This gear sits on the shaft of a servo motor and drives the first stage of a robot's turning column, meshing at a centre distance of 141 mm with a wheel of 74 teeth, module 3 and 20° pressure angle. Measured from the shaft's shoulder, the shaft nose is 32.01 mm in diameter and 35.5 mm long, its 10 × 8 × 30 mm key is centred at 18 mm and stands 3 mm proud, the wheel's face runs from 3 to 33 mm, and a 44 mm washer on the end of the nose must clamp the gear against the shoulder. It runs in grease in both directions at up to 4,000 rpm, with 30 N m rated and 75 N m in starts, and 1,500 are needed a year.

The centre distance fixes the teeth: 2 × 141 / 3 − 74 = 20, on a 60 mm pitch circle. I make the gear 36 mm wide. It then overhangs the shaft nose by 0.5 mm, so the washer bears on the gear and not on the shaft, and it covers the wheel's face with 3 mm to spare at each side.

At 75 N m the teeth carry 2.5 kN. Over the 30 mm in mesh that is about 2,500 / (30 × 3 × 0.32) = 87 MPa at the root, which is modest. Wear on the flanks at 4,000 rpm matters more, so I take 16MnCr5, hobbed, case-hardened and then ground on flanks and bore. Each tooth is 0.12 mm thin, for backlash.

The keyway is broached to 19.3 mm from the axis and leaves 6.3 mm of steel between its corners and the tooth roots. The 32 mm bore gives a light press on the shaft.

The part in FreeCAD (millimetres):

```python
"""J1 pinion."""

import math
import FreeCAD as App
import Part
from FreeCAD import Vector


def polar(radius, angle):
    return Vector(radius * math.cos(math.radians(angle)), radius * math.sin(math.radians(angle)), 0)


def gear_sketch(module, teeth, backlash=0.12):
    """Involute teeth of 20 degrees, one of them on +x."""
    radius = module * teeth / 2
    tip = radius + module
    base, root = radius * math.cos(math.radians(20)), radius - 1.25 * module
    involute = lambda r: math.tan(math.acos(min(base / r, 1))) - math.acos(min(base / r, 1))
    half = lambda r: math.degrees((math.pi * module / 2 - backlash) / (2 * radius) + involute(radius) - involute(r))
    foot, edges = max(base, root), []
    radii = (foot, (foot + tip) / 2, tip)
    for k in range(teeth):
        a, b = 360 * k / teeth, 360 * (k + 1) / teeth
        edges.append(Part.Arc(*(polar(r, a - half(r)) for r in radii)).toShape())
        edges.append(Part.Arc(*(polar(tip, a + s * half(tip)) for s in (-1, 0, 1))).toShape())
        edges.append(Part.Arc(*(polar(r, a + half(r)) for r in radii[::-1])).toShape())
        gap = [polar(foot, a + half(foot)), *([polar(root, a + half(foot)), polar(root, b - half(foot))] if root < foot else []), polar(foot, b - half(foot))]
        edges += [Part.LineSegment(p, q).toShape() for p, q in zip(gap, gap[1:])]
    return Part.Face(Part.Wire(edges))


def gear_blank(tip, width, bore, size=0.5):
    """A turned ring with its corners broken."""
    r = bore / 2
    profile = [
        (r + size, 0), (tip - size, 0), (tip, size), (tip, width - size),
        (tip - size, width), (r + size, width), (r, width - size), (r, size),
    ]
    points = [Vector(x, 0, z) for x, z in profile]
    face = Part.Face(Part.makePolygon([*points, points[0]]))
    return face.revolve(Vector(0, 0, 0), Vector(0, 0, 1), 360)


module, teeth, width = 3, 20, 36
tip = module * teeth / 2 + module
bore = 32

# parallel key to DIN 6885 A, and how deep it lies in the shaft
key_width, key_height, key_sunk = 10, 8, 5
# from the axis to the floor of the hub's keyway
reach = bore / 2 - key_sunk + key_height + 0.3

# the seam of the turned faces lies in a tooth gap
blank = gear_blank(tip, width, bore).rotated(Vector(0, 0, 0), Vector(0, 0, 1), 180 / teeth)
wheel = blank.common(gear_sketch(module, teeth).extrude(Vector(0, 0, width)))
wheel = wheel.cut(Part.makeBox(reach, key_width, width, Vector(0, -key_width / 2, 0)))

result = wheel
Part.show(result)
```
